- Vertical worm that tilts the head of a hand-cranked rotary table. If the operator forgets the lock, it alone must keep the load from running down.
- Datum: the mesh, measured along the worm, up positive. Millimetres.
- Wheel: bronze, 40 teeth, module 2, 20°, throated, axis 52 away, for a right-hand worm. One turn moves it one tooth. Worst load: 95 N m.
- Above: plain 12 bore, +15 to +27.
- Driving gear: 12 bore, 4 mm key, from −25 to −45.
- Two 51101 thrust bearings, 12 bore, at −45 to −54 and −85 to −94. A fixed plug with a 12 bore stands between them.
- Owners must be able to take up end play from below.
- It goes in from below through a 33 bore, which is closed at −115.
- Greased, turned slowly by hand.
- 600 a year.

Holding the load decides the thread. A single start of module 2 on a 24 mm pitch diameter has a lead angle of atan(2 / 24) = 4.8°. At a friction of 0.10 the friction angle is about 6°, so the wheel cannot drive the worm. Two starts would give 9.5° and run down. The margin is thin under vibration and is to be tested.

I turn it from 42CrMo4 and nitride it, for a hard flank against the bronze. The thread is 28 mm across and passes the 33 mm bore.

The wheel pushes along the worm with 95 / 0.040 = 2,375 N. An M10 nut at the foot draws both thrust bearings against the plug, so thrust is carried both ways and tightening the nut removes end play.

Below the thread is an 18 mm collar. It stops the gear, and it lies under the 19 mm thread root, so the cutter runs out freely. The journals are 11.96 mm, for 0.04 mm of play.

The part in FreeCAD (millimetres):

```python
"""Tilt worm. Its nut draws a thrust bearing against each side of the plug, and takes out the end play; the thread's ends touch nothing."""

import FreeCAD as App
import Part
from FreeCAD import Vector
from math import pi, radians, tan

AXIS_Z = 120  # height of the tilt axis
PLAY = 0.04
EDGE = 0.5
KEYS = {4: (2.5, 1.8), 5: (3, 2.3)}  # DIN 6885 by width: depth in the shaft, depth in the hub
TILT_M = 2
TILT_WORM_D = 24
INPUT_FACE = 14
INPUT_Z = 88
GEAR_Z = INPUT_Z - AXIS_Z
GEAR_HUB_L = 6
GEAR_KEY_L = 16
TILT_JOURNAL = 12
TILT_HALF = 14
TILT_TOP = 26
TILT_FOOT = -110
RACE_H = 9
PLUG_SEAT_Z = 8
PLUG_FLOOR = 27
BACKLASH = {TILT_M: 0.04}  # taken off wheel and worm alike
FLANK = tan(radians(20))


def stepped(start, *steps):
    """The outline (r, z) of steps (diameter, end[, chamfer]), with every standing edge broken."""
    points = []
    for k, (d, end, *own) in enumerate(steps):
        r, c = d / 2, own[0] if own else EDGE
        first = c and (k == 0 or d - steps[k - 1][0] > 2 * c)
        last = c and (k == len(steps) - 1 or d - steps[k + 1][0] > 2 * c)
        points += [(r - c, start), (r, start + c)] if first else [(r, start)]
        points += [(r, end - c), (r - c, end)] if last else [(r, end)]
        start = end
    return points


def section(outside, inside=None):
    """The half section between two outlines (r, z), ready to revolve."""
    inside = inside or [(0, outside[0][1]), (0, outside[-1][1])]
    points = [Vector(r, 0, z) for r, z in outside + inside[::-1]]
    return Part.Face(Part.makePolygon(points + points[:1]))


def revolved(face):
    return face.revolve(Vector(0, 0, 0), Vector(0, 0, 1), 360)


def grooves(body, *rings):
    """Square grooves and thread reliefs: (root diameter, from, to)."""
    for d, z0, z1 in rings:
        body = body.cut(revolved(section([(d / 2 + 15, z0), (d / 2 + 15, z1)], [(d / 2, z0), (d / 2, z1)])))
    return body.removeSplitter()


def key_seat(body, shaft, width, length, middle):
    """A closed keyway on the shaft's +x side."""
    x, r = shaft / 2 - KEYS[width][0], width / 2
    low, high = middle - length / 2 + r, middle + length / 2 - r
    a, b = Vector(x, -r, low), Vector(x, -r, high)
    c, d = Vector(x, r, high), Vector(x, r, low)
    outline = Part.Wire([
        Part.LineSegment(a, b).toShape(),
        Part.Arc(b, Vector(x, 0, high + r), c).toShape(),
        Part.LineSegment(c, d).toShape(),
        Part.Arc(d, Vector(x, 0, low - r), a).toShape(),
    ])
    return body.cut(Part.Face(outline).extrude(Vector(width, 0, 0)))


def root_width(module):
    return pi * module / 2 + BACKLASH[module] - 2.5 * module * FLANK


def worm_thread(body, module, worm, half):
    """Cuts a right-hand 20 degree worm from -half to half; a groove passes +x at z = 0."""
    root, lead = worm / 2 - 1.25 * module, pi * module
    low, rise = root_width(module) / 2, 2.4 * module
    high = low + rise * FLANK
    groove = section([(root + rise, -high), (root + rise, high)], [(root, -low), (root, low)])
    reach = int((half + high) / lead) + 1
    helix = Part.Wire(Part.makeLongHelix(lead, 2 * reach * lead, root, 0).Edges)
    thread = helix.makePipeShell([groove.OuterWire], True, True)
    thread.translate(Vector(0, 0, -reach * lead))
    return body.cut(thread)


GEAR_MIDDLE, NUT_SEAT = GEAR_Z - GEAR_HUB_L / 2, PLUG_SEAT_Z + PLUG_FLOOR - RACE_H - AXIS_Z
TILT_RELIEF = (7.8, NUT_SEAT - 2, NUT_SEAT + 0.5)
TILT_WORM = stepped(TILT_FOOT, (10, TILT_RELIEF[2], 1), (TILT_JOURNAL - PLAY, GEAR_Z + INPUT_FACE / 2), (18, -TILT_HALF), (TILT_WORM_D + 2 * TILT_M, TILT_HALF, 1), (TILT_JOURNAL - PLAY, TILT_TOP, 1))

worm = revolved(section(TILT_WORM))
worm = grooves(worm, TILT_RELIEF)
worm = worm_thread(worm, TILT_M, TILT_WORM_D, TILT_HALF)
worm = key_seat(worm, TILT_JOURNAL, 4, GEAR_KEY_L, GEAR_MIDDLE)

result = worm
Part.show(result)
```
